A lid closes the top of an SF6-filled insulating column in a 12 kV breaker. It drops into a recess of 171 × 143 mm with 6 mm corners, onto a flat face round a 120 mm bore. Four M8 threaded inserts lie in that face, 140 × 112 mm apart about the bore's centre. The seal is an O-ring of 124 mm bore and 3.5 mm cord. Live screw heads end 24 mm below the sealing face; above it there are 110 mm of room. The gas normally stands 2.8 bar above the air, but a safety disc lets go only at 10 bar. Over the ring's 131 mm outside diameter that lifts the lid with 1.0 × π/4 × 131² = 13.5 kN. It must stay tight for years indoors. The yearly number is 1800.

With live metal 24 mm below, the lid has to insulate, so I cast it in epoxy by pressure gelation, which suits 1800 a year.

Stiffness sets the thickness of 28 mm. At 10 bar the screws, 70 mm from the middle, and the gas load, centred 28 mm from it on each half, bend the lid with 6.7 kN × 42 mm = 284 N m. That is 284 000 / (142 × 28² / 6) = 15 MPa. I estimate that it then lifts 0.2 mm, still to be tested. The groove is 2.8 mm deep and squeezes the cord by 0.7, so the seal holds; at half the thickness the lid would lift eight times as far and lose it.

The groove's outer wall has the ring's own outside diameter, so the gas cannot push the ring outward. The outline of 170 × 142 mm leaves 0.5 mm all round. The screws sit in wells of Ø18 × 12 mm, which sink their heads and can be plugged, over 16 mm of solid epoxy.

The model, in OpenSCAD:

```openscad
// Head lid.

$fn = 192;

CLEAR_8 = 9;  // clearance hole for M8
// O-rings, squeezed 20%
CORD = 3.5;
GROOVE_W = 4.8;
GROOVE_DEEP = 2.8;
LID_W = 170;
LID_D = 142;
LID_R = 6;
LID_RING = 124;
LID_T = 28;
LID_WELL = [18, 12];  // diameter, depth
LID_SCREWS = corners(70, 56);
eps = 0.01;

function corners(x, y) = [for (j = [-1, 1], i = [-1, 1]) [i * x, j * y]];

// Face groove that opens to z = 0 from above.
module seal_groove(ring_bore) {
    inner = ring_bore / 2 + CORD - GROOVE_W;
    rotate_extrude()
        translate([inner, -eps])
            square([GROOVE_W, GROOVE_DEEP + eps]);
}

// z = 0 is its sealing face.
module lid(thickness) {
    difference() {
        linear_extrude(thickness)
            offset(r = LID_R)
                square([LID_W - 2 * LID_R, LID_D - 2 * LID_R], center = true);
        seal_groove(LID_RING);
    }
}

// Through hole with a well for the screw head, down from the top of the lid.
module screw_hole() {
    translate([0, 0, -eps])
        cylinder(d = CLEAR_8, h = LID_T + 2 * eps);
    translate([0, 0, LID_T - LID_WELL[1]])
        cylinder(d = LID_WELL[0], h = LID_WELL[1] + eps);
}

difference() {
    lid(LID_T);
    for (p = LID_SCREWS)
        translate(p)
            screw_hole();
}
```
